Feeds air into the bellows on a glove's thumb. No seat stands under it: a textile tape alone ties it to the wrap. Datum: the bellows' axis, y toward the thumb's tip, with y = 0 at the middle of the holder's place; sizes in mm.

- Neck: PVC, 10.5 outside, coming from +y; the folds start at y = 4. This joint is permanent.
- Hose: soft PVC, 6 outside and 4 bore, pushed on by hand from −y.
- Tape: 12.5 wide and 1 thick, centred on y = −8.7. It passes round the fitting at one side, 9.5 from the axis, and runs outward to both faces of the wrap.
- The bellows pushes with 17 N toward −y, and the tape must not slip along.
- Room: 28 across, back to y = −28.
- 30,000 a year.

With only a tape to hold it, the fitting needs an eye that the tape cannot slide out of. I mould a flat frame into its sides, 23 × 17 mm and 3 mm thick, with 2 mm bars. The opening is 13 mm long, so the 12.5 mm tape fills it and the cross bar bears on the tape's edge under the push. Because the frame is closed, its outer bar passes part of that load on to the other cross bar. It has an eye on each side, so the tape can go on either.

The front is a 14 mm body with a plain 10.6 mm socket, into which the PVC neck is solvent-welded. It tapers to a 6.6 mm shank.

At the rear, a ring 9.4 mm across ties the frame to the shank and stops the hose. The barb is 7 mm long and 4.8 mm across, to stretch the 4 mm hose. One core pin forms the bore, which narrows from 2.6 to 2.1 mm so that the long pin draws out.

The model, in build123d:

```python
"""Thumb inlet."""

from build123d import *

CUT = Mode.SUBTRACT
CLOTH = 1.5  # orange laminate
WEBBING = 1
AXIS_DEPTH = 15  # from the skin to the bellows' axis
NECK_D = 10.5
HOLDER_L = 7.6
HOLDER_D = 14.6
LIP = 1.2
SOCKET_D, LIP_BORE = NECK_D + 0.1, 7.5  # a neck is solvent-welded by its moulded outside into a plain socket, and butts on the socket's floor; the lip's bore is not used here
SEAT_TOP = CLOTH + 2 * WEBBING  # depth of the sewn face of the fingers' seats; this part has no seat
SEAT_FLOOR = 1
FOOT_W = 11.6
END_FOOT_L = 10.4  # length of the foot under a finger's inlet; this part has no foot
BARB_D, BARB_STEM, BARB_L, AIR_D = 4.8, 4.2, 7, 2.4  # for hose of 4 bore
INLET_L, BOW_W, BOW_L, BOW_BAR, BOW_T = 6, 23, 17, 2, 3
BOW_RING_D, BOW_RING_L = 9.4, 4
SMALL_BORE = 1.9
LINE_BARB = dict(crest=4.5, stem=4, long=6, lead=0.3)  # for the fingers' lines, which flex: it stretches their silicone by half
SOLE = AXIS_DEPTH - SEAT_TOP - SEAT_FLOOR  # from the axis to the foot's sole
RELIEF_W, RELIEF_TOP = FOOT_W - 4, HOLDER_D / 2 + 0.2  # the foot is cored out


def foot_outline():
    """The foot of a finger's inlet, with a lead-in on each side."""
    half = [(FOOT_W / 2 - 0.4, SOLE), (FOOT_W / 2, SOLE - 0.5), (FOOT_W / 2, 3.6)]
    with BuildSketch() as foot:
        Polygon(*half[::-1], *((-x, y) for x, y in half), align=None)
        with Locations((0, SOLE)):
            Rectangle(RELIEF_W, 2 * (SOLE - RELIEF_TOP), mode=CUT)
    return foot.sketch


SOCKET = [(LIP_BORE / 2, LIP / 2), (SOCKET_D / 2, LIP / 2), (SOCKET_D / 2 + 0.05, HOLDER_L / 2 - 0.5), (SOCKET_D / 2 + 0.55, HOLDER_L / 2 + 0.1)]


def barb(y, way, crest=BARB_D, stem=BARB_STEM, long=BARB_L, lead=0):
    """Half outline (radius, y) of a hose barb, from its root at y to its tip."""
    tip = stem / 2 - 0.2
    outline = [(stem / 2, 0), (stem / 2, long - 3.4), (crest / 2, long - 3.1), (tip, long - lead), *([(tip - lead, long)] if lead else [])]
    return [(r, y + way * s) for r, s in outline]


def spun(points, axis=Axis.Y):
    """A half outline (radius, length) turned about Y, or about Z."""
    with BuildPart() as solid:
        with BuildSketch(Plane.XY if axis == Axis.Y else Plane.XZ):
            Polygon((0, points[0][1]), *points, (0, points[-1][1]), align=None)
        revolve(axis=axis)
    return solid.part


def inlet_bore(shank):
    bore, long = (AIR_D - 0.3, BARB_L) if shank else (SMALL_BORE, LINE_BARB["long"])
    end = HOLDER_L / 2 - INLET_L - shank - long
    return [*SOCKET[:0:-1], (bore / 2 - 0.01 * end, LIP / 2), (bore / 2, end - 0.1)]


shank = BOW_L - 2

back = HOLDER_L / 2 - INLET_L
with BuildPart() as inlet:
    add(spun([(HOLDER_D / 2 - 0.3, HOLDER_L / 2), (HOLDER_D / 2 - 0.3, -0.4), (3.3, back), *([(3.3, back - shank), *barb(back - shank, -1)] if shank else barb(back, -1, **LINE_BARB))]))
    if shank:  # the two bows that take a strap, and the ring between their ends
        add(spun([(BOW_RING_D / 2 - 0.5, back - shank + BOW_RING_L), (BOW_RING_D / 2, back - shank + BOW_RING_L - 0.5), (BOW_RING_D / 2, back - shank + 0.5), (BOW_RING_D / 2 - 0.5, back - shank)]))
        with BuildSketch():
            with Locations((0, back - shank / 2 + 1)):
                RectangleRounded(BOW_W, shank + 2, 2.5)
                RectangleRounded(BOW_W - 2 * BOW_BAR, shank + 2 - 2 * BOW_BAR, 1.2, mode=CUT)
        extrude(amount=BOW_T / 2, both=True)
    else:  # a finger's inlet stands on a foot
        with BuildSketch(Plane((0, HOLDER_L / 2, 0), x_dir=(0, 0, 1), z_dir=(0, -1, 0))):
            add(foot_outline())
        extrude(amount=END_FOOT_L, taper=0.5)
    add(spun(inlet_bore(shank)), mode=CUT)

result = inlet.part
```
